A robot's 8 kg battery slides into a tray from behind and is shut in by a flat metal bar. The pad fills the space between them, so the pack stays home on its plug and doesn't rattle.

- Gap between bar and pack: 4 mm nominal. It varies with the sheet metal.
- Bar: 28 mm high, and longer than the pack is wide.
- Pack: flat rear face, 176 mm wide, behind the whole height of the bar.
- The pad sits inside a frame opening 184 mm wide.
- Pulling away on a ramp pushes the pack back with about 32 N.
- It must stay with the bar when the battery is changed.
- Indoors, dry. 100 a year.

The gap varies, so the filler has to be soft and thicker than the gap. I cut it from 6 mm foam sheet. In a 4 mm gap it is squeezed by a third, which leaves 2 mm to take up a wider gap before the pack comes loose.

The pad is 150 x 24 mm. That keeps it 2 mm inside the bar's edges and 13 mm inside the pack's sides, so it can bulge without catching on the frame when the bar is fitted. The 32 N spreads over 3,600 mm², about 9 kPa. Corners are rounded to 3 mm so that they don't peel. It is bonded to the bar and comes away with it.

The part in OpenSCAD (millimetres):

```openscad
// Battery pad.

$fn = 96;

FOAM_FREE = 6;
CLAMP_H = 28;

module slab(w, l, h, r = 0) {
    linear_extrude(height = h)
        offset(r = r)
            square([w - 2 * r, l - 2 * r], center = true);
}

module battery_pad() {
    slab(150, CLAMP_H - 4, FOAM_FREE, 3);
}

battery_pad();
```
